The rounded front of a robot's cabinet needs a skin that continues the base's nose upward without a step. Zero is the front posts' axis on the centreline, at the base's top, x rearward: the base's outer face has a radius of 285 mm about x = 158 over 42° each side, then runs straight to 30 mm corners. The posts' outer faces are at y = ±206, with M5 nuts at x = 0, z = 221 and 341; side panels cover them from x = −32 back and leave a 2 mm gap. Filler pads occupy the posts' faces from x = −23 back, up to z = 41. A lid inside at z = 469 to 472 must have its edge hidden, and another cover begins at z = 493. It is seen from close by; 50 are made a year.

The curve runs one way only, so flat sheet can be rolled to it without a forming tool. Aluminium 2 mm thick fills the gap under the side panels, which then hide the screws' flanges and clamp them to the posts. The face is brushed and powder coated white.

The blank is cut by laser, about 570 mm long and 479.5 mm high. It starts 0.5 mm above the base, so it does not rub there. Its top is at z = 480: 8 mm above the lid, whose edge it hides, and 13 mm below the next cover.

The flanges run to 16 mm behind the posts' axis. Below z = 42 they are cut back to x = −24, 1 mm short of the filler pads. Four 6 mm holes for M5 screws allow for the spread of a rolled part.

The model, in CadQuery:

```python
"""Nose panel. The origin is on the floor, 383 mm below the base's top and 190 mm behind the front posts' axis."""

import math
import cadquery as cq

BASE_TOP = 383
HALF = 210
NOSE_CENTRE, NOSE_R, NOSE_ANGLE = -32, 285, 42
CORNER_R = 30
PANEL_T = 2
POST_X = (-190, 215)
SILL_TOP = 425
NOSE_TOP = 863
NOSE_SCREWS = [(POST_X[0], 604), (POST_X[0], 724)]

FLANGE_END = POST_X[0] + 16


def nose_path(r, half, corner, end):
    """Plan of the nose, from its end on the right side round to the left."""
    sweep = math.radians(NOSE_ANGLE)
    corner_y = half - corner
    corner_x = NOSE_CENTRE - (r - corner - corner_y * math.sin(sweep)) / math.cos(sweep)

    def on_corner(degrees, side):
        a = math.radians(degrees)
        return corner_x - corner * math.cos(a), side * (corner_y + corner * math.sin(a))

    nose_x, nose_y = NOSE_CENTRE - r * math.cos(sweep), r * math.sin(sweep)
    middle = (NOSE_ANGLE + 90) / 2
    return (
        cq.Workplane("XY", origin=(0, 0, BASE_TOP + 0.5))
        .moveTo(end, half)
        .lineTo(corner_x, half)
        .threePointArc(on_corner(middle, 1), on_corner(NOSE_ANGLE, 1))
        .lineTo(nose_x, nose_y)
        .threePointArc((NOSE_CENTRE - r, 0), (nose_x, -nose_y))
        .lineTo(*on_corner(NOSE_ANGLE, -1))
        .threePointArc(on_corner(middle, -1), (corner_x, -half))
        .lineTo(end, -half)
        .close()
    )


height = NOSE_TOP - BASE_TOP - 0.5
outer = HALF - PANEL_T

# bent sheet, open at the back
inside = nose_path(NOSE_R - PANEL_T, outer - PANEL_T, CORNER_R - PANEL_T, FLANGE_END + 10).extrude(height)
panel = nose_path(NOSE_R, outer, CORNER_R, FLANGE_END).extrude(height).cut(inside)

# clearance for the sills
sills = cq.Workplane("XY").box(214, 2 * HALF, SILL_TOP, centered=(False, True, False)).translate((-214, 0, 0))

# screw holes through both flanges
screws = cq.Workplane("XZ").pushPoints(NOSE_SCREWS).circle(6 / 2).extrude(HALF, both=True)

result = panel.cut(sills).cut(screws)
```
